- One of four series coils in a phase: 36 turns round a stator tooth, carrying about 6.4 A rms, potted in resin that leads its heat away.
- Datum: the tooth's middle line and the iron's rear face; radii from the motor's axis.
- Iron 50.8 mm long. Film on its flanks lies 3.25 mm from the middle line and laps 2.5 mm over the ends.
- At each end the wire crosses a saddle 3.55 mm high with edge radii of 1.05.
- Winding room: radius 20 to 34.6. The slot's middle plane, 15° round, carries a film 0.25 thick.
- The saddle's outer cheek stands from 34.85 to 36.25 out, 10 high. A notch 1.7 wide, 3.8 off the middle and open from 2.4 behind the iron, lets the start through.
- Circuit board from 10 to 11.6 behind the iron, holes 1.3 mm: start 3.8 off the middle line and 35.45 from the axis along it, end 7.175 off on the other side and 34.05 along it.
- 60,000 a year.

The slot narrows toward the axis, so the layers must shorten outward. I use 1 mm copper with grade 2 enamel, 1.094 mm overall, at a pitch of 1.125. At 6.4 A that is 8 A/mm², which relies on the resin for cooling.

The four layers hold 13, 12, 7 and 4 turns. One more turn at the inner end of the second or third layer would run into the film on the slot's middle plane.

The wire is formed turn by turn. It stays straight until it is past the liners' 2.5 mm, then bends at 1.6 mm on the first layer, which matches the saddle's edge. It crosses square at the front and steps to the next row at the rear.

The start jogs outward by 1.4 mm, clear of the later layers. Both tails end 12.2 mm behind the iron, so 0.6 mm stands out of the board for solder.

The model, in FreeCAD:

```python
"""Coil. The motor's axis is z, pointing to the rear, and the tooth's middle line is +y. z = 0 is the iron's front face; the brief's datum, the rear face, is at z = STACK."""

import math
import FreeCAD as App
import Part
from FreeCAD import Vector

SHEET = 0.35
CORE_PLATE = 0.0025
LAYERS = 143
SHEET_PITCH = SHEET + 2 * CORE_PLATE
STACK = SHEET_PITCH * LAYERS  # pressed to this height within half a sheet
LINER_OVER = 2.5
WIRE, ENAMEL = 1, 0.047  # IEC 60317-13 grade 2 at its largest, 1.094 overall
WIRE_R = WIRE / 2 + ENAMEL
WIRE_PITCH, FIRST_ROW, FIRST_LAYER, TURN_R = 1.125, 34.05, 3.8, 1.6
WINDING = [(0, 12), (11, 0), (1, 7), (3, 0)]  # first and last row of each layer: 36 turns
TAIL = 12.2
TAIL_JOG = 1.4


def lean(height, angle):
    return height * math.tan(math.radians(angle))


def coil_tails():
    """(x, y) of the coil's start and of its end."""
    return (FIRST_LAYER, FIRST_ROW + TAIL_JOG), (-FIRST_LAYER - (len(WINDING) - 1) * WIRE_PITCH, FIRST_ROW - WINDING[-1][1] * WIRE_PITCH)


def coil_corners():
    """The wire's way as (corner, bend radius). It runs straight until it is past the liners, square across the front, and to its next row at the rear."""
    turns = [(layer * WIRE_PITCH, FIRST_ROW - row * WIRE_PITCH) for layer, (first, last) in enumerate(WINDING)
             for row in (range(first, last + 1) if last > first else range(first, last - 1, -1))]
    (start, end), level, jog = coil_tails(), LINER_OVER + TURN_R, STACK + LINER_OVER + lean(TURN_R, 22.5)
    corners = [((*start, STACK + TAIL), 0), ((*start, jog + TAIL_JOG), TURN_R), ((FIRST_LAYER, FIRST_ROW, jog), TURN_R)]
    for k, (out, y) in enumerate(turns):
        corners += [((side * (FIRST_LAYER + out), y, -level - out), TURN_R + out) for side in (1, -1)]
        for next_out, next_y in turns[k + 1:k + 2]:
            over_rows, past_start = abs(next_y - y) > 2 * WIRE_PITCH, next_y == FIRST_ROW  # there the wire rises straight before it turns
            corners += [((-FIRST_LAYER - out, y, STACK + level + next_out), TURN_R if over_rows else TURN_R + out),
                        ((FIRST_LAYER + next_out, next_y, STACK + level + next_out), TURN_R if past_start else TURN_R + next_out)]
    return [(Vector(*corner), radius) for corner, radius in [*corners, ((*end, STACK + TAIL), 0)]]


def coil_runs():
    """The straights between the bends, as (from, to)."""
    corners = coil_corners()
    headings = [(b - a).normalize() for (a, _), (b, _) in zip(corners, corners[1:])]
    taken = [0, *(lean(radius, math.degrees(before.getAngle(after)) / 2) for (_, radius), before, after in zip(corners[1:], headings, headings[1:])), 0]
    return [(corners[k][0] + heading * taken[k], corners[k + 1][0] - heading * taken[k + 1]) for k, heading in enumerate(headings)]


def tangent_arc(start, heading, end):
    """The arc that leaves start along the unit vector heading and arrives at end."""
    chord = end - start
    length = chord.Length
    chord.normalize()
    middle = start + (heading + chord) * (length / (2 * (1 + heading.dot(chord))))
    return Part.Arc(start, middle, end).toShape()


runs = coil_runs()
edges = [Part.LineSegment(*runs[0]).toShape()]
for (a, b), (c, d) in zip(runs, runs[1:]):
    edges += [tangent_arc(b, (b - a).normalize(), c), Part.LineSegment(c, d).toShape()]
path = Part.Wire(edges)

profile = Part.Wire([Part.Circle(Vector(*coil_tails()[0], STACK + TAIL), Vector(0, 0, 1), WIRE_R).toShape()])
coil = path.makePipeShell([profile], True, False)

result = coil
Part.show(result)
```
